Round a crawler's blasting head, a floating ring presses a rubber lip on the steel. It must bend to the outside of tanks of 7.5 m radius, drawn down by magnets.

- Datum: its flat underside, on a 4 mm backing of 434 bore and 534 outside.
- Ten magnets, 50 x 20 x 15, stand on the backing, long side along the ring, centred on a 500 mm circle. From the front they lie at ±6.5, ±19.5, ±32.5, 90, 167, 193 and 270°.
- A rubber bellows ends in a foot 473.6 across, with an inward flange 2.6 thick, to be clamped 10 mm above the datum.
- Sixteen M4 screws on a 452 circle, the first 11.25° from the side axis, pass up from the backing to clamps on that flange.
- At most 25 mm high.
- Water, grit, paint chips, knocks.
- 40 a year.

Bending decides the material. The ring must sag by nearly 5 mm across its width on a 7.5 m shell, with only magnets to pull it. HDPE is some 70 times softer than aluminium, doesn't rust or disturb the magnets, and takes knocks. At 20 mm thick it strains by 10/7,500, about 0.13%.

I rout it from sheet, 530 outside and 434 inside. The pockets are cut first, from below: 50.5 x 20.5 and 15.5 deep, with round reliefs at the corners. They leave a 4.5 mm roof and are closed by the backing, so no magnet can get out. The thinnest wall, between two neighbours' reliefs, is about 2.5 mm.

A step down to 10 mm, 474 across, takes the bellows' foot and centres it. Sixteen 4.5 mm holes pass the clamp screws.

The model, in build123d:

```python
"""Skirt ring."""

from build123d import *

CLEAR = {3: 3.4, 4: 4.5, 5: 5.5, 6: 6.6, 8: 9, 10: 11}
BELLOWS_FOOT_D = 473.6
SKIRT_D, SKIRT_H, SKIRT_BORE, SKIRT_LEDGE, SKIRT_PCD, SKIRT_SCREWS = 530, 20, 434, 10, 452, 16
SKIRT_MAGNET, FRONT_MAGNETS, SKIRT_MAGNET_PCD, SKIRT_MAGNET_STEP = (50, 20, 15), 6, 500, 13  # north and south in turn
SKIRT_MAGNET_TURNS = [(k - (FRONT_MAGNETS - 1) / 2) * SKIRT_MAGNET_STEP for k in range(FRONT_MAGNETS)] + [90, 180 - SKIRT_MAGNET_STEP, 180 + SKIRT_MAGNET_STEP, 270]  # from the front
POCKET_PLAY, POCKET_RELIEF_D, POCKET_RELIEFS = 0.5, 6, (SKIRT_MAGNET[0] - 3.5, SKIRT_MAGNET[1] - 3.5)


def half_section(*corners):
    """Half the section of a round piece through corners (diameter, z) or (diameter, z, chamfer)."""
    points, outline = [Vector(c[0] / 2, c[1]) for c in corners], []
    for k, (corner, point) in enumerate(zip(corners, points)):
        neighbours = (points[k - 1], points[(k + 1) % len(points)])
        outline += [point + (n - point).normalized() * corner[2] for n in neighbours] if len(corner) > 2 else [point]
    with BuildSketch(Plane.XZ) as section:
        with BuildLine():
            Polyline(*outline, close=True)
        make_face()
    return section.sketch


def skirt_holes():
    return PolarLocations(SKIRT_PCD / 2, SKIRT_SCREWS, 180 / SKIRT_SCREWS)


def skirt_magnet_places(z):
    return [Rot(0, 0, turn) * Pos(0, -SKIRT_MAGNET_PCD / 2, z) for turn in SKIRT_MAGNET_TURNS]


seat = BELLOWS_FOOT_D + 0.4
with BuildPart() as ring:
    revolve(half_section((SKIRT_BORE, 0), (SKIRT_D, 0), (SKIRT_D, SKIRT_H, 1), (seat, SKIRT_H, 1), (seat, SKIRT_LEDGE), (SKIRT_BORE, SKIRT_LEDGE)), Axis.Z)
    with skirt_holes():
        Hole(CLEAR[4] / 2)
    with BuildSketch():
        with Locations(*skirt_magnet_places(0)):
            Rectangle(SKIRT_MAGNET[0] + POCKET_PLAY, SKIRT_MAGNET[1] + POCKET_PLAY)
            with GridLocations(*POCKET_RELIEFS, 2, 2):
                Circle(POCKET_RELIEF_D / 2)
    extrude(amount=SKIRT_MAGNET[2] + POCKET_PLAY, mode=Mode.SUBTRACT)

result = ring.part
```
